- Joins two plates of a drone's cage along an edge. It should break before the plates do.
- Seen along the edge (z), the plates' middle lines meet at the origin at 102.5°, opening toward +y. The plate on the +x side is 3 mm thick and lies 0.5 mm further out; the other is 2 mm.
- Both plates end 3.5 mm short of the origin. Each has a notch of 3.6 mm diameter, centred 2.8 mm from the origin and 2.5 mm toward -z from the clamp's middle.
- A cable tie, 2.5 x 1 mm and good for 80 N, passes through a 3 mm hole in each plate, 9.25 mm from the origin, and round the outside.
- The cage must slip through a tight round manhole, so nothing may stand out sharply.
- Fitted by hand on site, in dust. 800 a year.

The tie supplies the force, so the clamp only has to place the plates. It is a V-shaped block, 9 mm wide, with a slot for each plate: 3.3 and 2.3 mm, which is 0.3 mm of play for sintered PA12. Between the slots the V is filled solid. The outer jaws are at most 1.5 mm thick, and the round back thins them at the slot floors to 1.4 mm beside the 2 mm plate and 1.15 mm beside the 3 mm one: they are the cheap part that gives way.

The legs end 8.1 mm from the corner, just short of the tie, so that drawing it tight pulls both plates home. Flared slot mouths help to find the plates by feel.

A 3.2 mm key crosses each slot and stands 0.9 mm into it. It sits in the plate's notch and stops the clamp from sliding along the edge. With the keys off the middle and two slot widths, a clamp of the wrong hand does not seat.

The back is rounded to 10 mm for the manhole. Even at 800 a year printing suits it, as small blocks pack densely in the powder.

The part in CadQuery (millimetres):

```python
"""Mirrored side clamp."""

import math
import cadquery as cq

PRINT_PLAY = 0.3
SLOPE_X, SLOPE_Y = math.tan(math.radians(13)), math.tan(math.radians(15.5))
CAGE_T = 2  # roof and floor
PANEL_T = 3  # upright panels: glass-epoxy as stiff as 2 of carbon
PANEL_OUT = (PANEL_T - CAGE_T) / 2  # their middle planes lie so far outward, away from the propellers
EDGE_GAP = 3.5  # from the line where two plates would meet to their edges
CLAMP_W, CLAMP_LEG, CLAMP_T, CLAMP_R = 9, 8.1, 5.3, 10  # the round backs let the cage pass a 406 manhole nose first
KEY_D = 3.2
KEY_AT = 2.8
KEY_ASIDE = 2.5


def step(point, angle, length):
    return point[0] + length * math.cos(math.radians(angle)), point[1] + length * math.sin(math.radians(angle))


ROOF_STRETCH = math.hypot(1, SLOPE_X, SLOPE_Y)
SIDE_FOLD = 90 + math.degrees(math.asin(SLOPE_X / ROOF_STRETCH))  # between a side panel and the roof


def clamp_section(fold, length):
    """Across the cage's edge, which lies at the origin; +y points into the cage, and the thicker leg, at +x, takes the upright panel."""
    half, leg, thicker = CLAMP_T / 2, 90 - fold / 2, PANEL_T - CAGE_T
    panel_end, truss_end = step((0, 0), leg, length), step((0, 0), leg + fold, length)
    back = step((0, -half / math.sin(math.radians(fold / 2))), -leg, thicker / math.sin(math.radians(fold)))
    return [back, step(panel_end, leg - 90, half + thicker), step(panel_end, leg + 90, half),
            step(truss_end, leg + fold - 90, half), step(truss_end, leg + fold + 90, half)]


def clamp(fold):
    slots = [(90 - fold / 2, -PANEL_OUT, PANEL_T), (90 + fold / 2, 0, CAGE_T)]
    part = (
        cq.Workplane("XY")
        .polyline(clamp_section(fold, CLAMP_LEG)).close()
        .extrude(CLAMP_W / 2, both=True)
        .edges("|Z and (not <Y)").fillet(1)
        .edges("|Z and <Y").fillet(CLAMP_R)
    )
    for angle, middle, plate in slots:
        slot = (
            cq.Workplane("XY")
            .moveTo(EDGE_GAP + CLAMP_LEG / 2, middle)
            .rect(CLAMP_LEG, plate + PRINT_PLAY)
            .extrude(CLAMP_W / 2, both=True)
        )
        lead_in = (
            cq.Workplane("XY")
            .moveTo(CLAMP_LEG, middle)
            .polygon(4, plate + 1)
            .extrude(CLAMP_W / 2, both=True)
        )
        key = (
            cq.Workplane("XZ", origin=(KEY_AT, middle, -KEY_ASIDE))
            .circle(KEY_D / 2)
            .extrude(plate / 2 + PRINT_PLAY, both=True)
        )
        part = (
            part
            .cut(slot.union(lead_in).rotate((0, 0, 0), (0, 0, 1), angle))
            .union(key.rotate((0, 0, 0), (0, 0, 1), angle))
        )
    return part


result = clamp(SIDE_FOLD)
```
